This wheel must take drive low down in a servo's gear room and deliver it to a pinion higher up on the same axis, passing round a fixed post that stands in between.

Zero is the wheel's lower edge. The post, on the wheel's axis, is 7.8 mm across up to 1.1, then 5.8 mm up to 4.0, and ends in a bush at 4.2. The delivering pinion's toothed end spans 4.2 to 6.1: 12 teeth, module 0.3, shift +0.3, turned to 3.83 mm.

The driving pinion is 9 mm away, its teeth from −0.5 to 1.9: 12 teeth, module 0.3, 20°, shift +0.35. Above it on that axis a 6.2 mm pinion turns from 1.9 upwards. A further wheel sweeps overhead at 6.6.

Reduction 4:1, 0.22 N·m peak, 800 rpm, greased. Quantity 100,000 a year.

A flat wheel can't join two levels with a post between them, so this one is a bell: teeth on the lower rim, crown on top.

The rim has 48 teeth with −0.35 shift, 14.79 mm over the tips and 1.4 mm wide. They end 0.5 mm below the 6.2 mm pinion. Above them the body narrows to 10.8 mm, which clears that pinion by 9 − 3.1 − 5.4 = 0.5 mm. The 8.5 mm bore leaves 0.35 mm round the post, and a wall of 1.15 mm remains.

The crown is 1.7 mm thick, with a toothed bore 3.8 mm across that presses on the pinion with 0.03 mm. Total height is 6.1 mm, 0.5 mm under the wheel overhead.

Tooth load is 0.22 / 0.0072 = 31 N, about 31 / (1.4 × 0.3) × 3 = 220 MPa at the root. C360 brass stands that, and it turns quickly, which suits a deep bell.

The part in build123d (millimetres):

```python
"""Second wheel."""

import math
from build123d import *

LEAD_IN = 0.3  # chamfer round the top of the crown
STAGES = [(0.3, 10, 50, 0.35, 0.03), (0.3, 12, 48, 0.35, 0.03), (0.3, 12, 48, 0.3, 0.015), (0.4, 13, 42, 0.25, 0.015)]
PRESSURE_ANGLE = 20
PINIONS = [(module, teeth, shift, backlash) for module, teeth, _, shift, backlash in STAGES]
WHEELS = [(module, teeth, -shift, backlash) for module, _, teeth, shift, backlash in STAGES]
WHEEL_GAP = 0.5
STUBS = {1: PINIONS[1], 2: PINIONS[2], 3: PINIONS[3], 4: (0.3, 26, 0, 0)}  # the teeth that carry each wheel
STUB_D = {1: 3.8, 2: 3.8, 3: 5.4, 4: 7.9}  # broached bore of each wheel, over its teeth
STUB_PILOT = {1: 3.1, 2: 3.1, 3: 4.5, 4: 7.1}
BELL_FACE, OUT_FACE = 1.4, 4.2  # width of the teeth of the second wheel and the output wheel
WHEEL_T = {1: 1, 2: 1.7, 3: 2.5, 4: OUT_FACE}  # thickness at the bore
BELL_D, BELL_BORE, BELL_H = 10.8, 8.5, BELL_FACE + WHEEL_GAP + OUT_FACE  # the bell covers the post
UP = (Align.CENTER, Align.CENTER, Align.MIN)


def polar(radius, angle):
    return radius * math.cos(angle), radius * math.sin(angle)


def tip_d(gear):
    module, teeth, shift, _ = gear
    return module * (teeth + 2 + 2 * shift)


def flank(gear, across=None):
    """Radius and half angle of a tooth at its root, where its involute starts, half way up and at its tip."""
    module, teeth, shift, backlash = gear
    alpha, pitch = math.radians(PRESSURE_ANGLE), module * teeth / 2
    base, root, tip = pitch * math.cos(alpha), pitch + module * (shift - 1.25), (across or tip_d(gear)) / 2
    thick = module * (math.pi / 2 + 2 * shift * math.tan(alpha)) - backlash

    def half(radius):
        roll = math.acos(min(base / radius, 1))
        return thick / (2 * pitch) + math.tan(alpha) - alpha - math.tan(roll) + roll

    start = max(base, root)
    return [(r, half(r)) for r in (root, start, (start + tip) / 2, tip)]


def toothed(gear, across=None):
    """Outline of an involute spur gear with a tooth on +x; across cuts the teeth down to that diameter."""
    root, start, middle, tip = flank(gear, across)
    step = 2 * math.pi / gear[1]
    with BuildSketch() as outline:
        with BuildLine():
            for at in (k * step for k in range(gear[1])):
                for side in (-1, 1):
                    ThreePointArc(*(polar(r, at + side * a) for r, a in (start, middle, tip)))
                    if start[0] > root[0]:
                        Line(*(polar(r, at + side * a) for r, a in (root, start)))
                ThreePointArc(*(polar(tip[0], at + side * tip[1]) for side in (-1, 0, 1)))
                ThreePointArc(*(polar(root[0], at + a) for a in (root[1], step / 2, step - root[1])))
        make_face()
    return outline.sketch


def edges_at(part, z):
    return part.edges().filter_by(lambda e: abs(e.bounding_box().min.Z - z) < 1e-4 and abs(e.bounding_box().max.Z - z) < 1e-4)


def stub_bore(n):
    """The toothed bore of wheel n."""
    with BuildSketch() as bore:
        add(toothed(STUBS[n], STUB_D[n]))
        Circle(STUB_PILOT[n] / 2)
    return bore.sketch


with BuildPart() as wheel:
    Cylinder(BELL_D / 2, BELL_H, align=UP)
    chamfer(edges_at(wheel, BELL_H), LEAD_IN)
    extrude(toothed(WHEELS[1]), BELL_FACE)
    Cylinder(BELL_BORE / 2, BELL_H - WHEEL_T[2], align=UP, mode=Mode.SUBTRACT)
    extrude(stub_bore(2), BELL_H, mode=Mode.SUBTRACT)

result = wheel.part
```
